A small air pump needs an inlet valve and an outlet valve between its chamber plate and its cover, 20,000 pumps a year. They open and shut up to 72 times a second, with up to 30 kPa across them, and no springs are fitted.

Datum: the pump's axis, z = 0 at the floor of a round recess in the chamber plate, 19.1 mm across. The flat cover closes it at z = 0.8. A slot 2.8 mm wide leads from the recess to the plate's rim on the +y side.

The inlet port, 2 mm across, is in the cover at x = 4; air comes down through it. The outlet port, 2 mm across, is in the recess's floor at x = -4; air goes up through it. Opposite each port is a pocket 1 mm deep and 5.4 mm wide, which runs 3 mm toward -y from the port's centre. No air may leak between the ports or outward.

Both valves and their seals fit in one silicone moulding, which saves assembly and lets the rubber's own elasticity shut the flaps.

Each flap is 3.4 mm across and 0.5 mm thick, so it overlaps its 2 mm port by 0.7 mm all round. It hinges 3 mm from the port's centre, and a 1 mm gap frees its sides. The inlet flap lies flush with the sheet's upper face and the outlet flap with the lower, each against its own port.

Squeezing the whole sheet would take much force and could buckle the flaps. Only a land 1.5 mm wide round each valve is 1.0 mm thick. In the 0.8 mm recess it is squeezed by 20% and spreads over the web, which is 0.5 mm thick.

A tab 2.4 mm wide in the slot keeps the flaps over their ports. The mould parts between the levels of the two flaps.

The part in OpenSCAD (millimetres):

```openscad
// Valve sheet.

$fn = 96;

HEAD_W = 22;
SEAL_D = 18.4;
MEMBRANE = 0.5;
SHEET_T = 1;
TAB_W = 2.4;
FLAP_X = 4;
FLAP_D = 3.4;
FLAP_L = 3;
FLAP_GAP = 1;
FLAP_LAND = 1.5;
eps = 0.01;

// A valve flap's outline about its seat, hinged toward -y; root runs it on into the land.
module flap(grow, root = 0) {
    circle(FLAP_D / 2 + grow);
    translate([-FLAP_D / 2 - grow, -FLAP_L - root])
        square([FLAP_D + 2 * grow, FLAP_L + root]);
}

module land() {
    offset(r = FLAP_LAND) flap(FLAP_GAP);
}

module web() {
    circle(SEAL_D / 2 + 0.15);
    translate([-TAB_W / 2, 0])
        square([TAB_W, HEAD_W / 2 - 0.3]);  // keeps the flaps over their seats
}

difference() {
    union() {
        translate([0, 0, (SHEET_T - MEMBRANE) / 2])
            linear_extrude(MEMBRANE) web();
        // only a land round each flap is squeezed; it spreads over the thin web
        linear_extrude(SHEET_T)
            for (x = [-FLAP_X, FLAP_X])
                translate([x, 0]) land();
    }
    for (x = [-FLAP_X, FLAP_X])
        translate([x, 0, -eps])
            linear_extrude(SHEET_T + 2 * eps) flap(FLAP_GAP);
}

// each flap lies flush with the face of its seat
for (p = [[FLAP_X, SHEET_T - MEMBRANE], [-FLAP_X, 0]])
    translate([p[0], 0, p[1]])
        linear_extrude(MEMBRANE) flap(0, root = FLAP_LAND / 2);
```
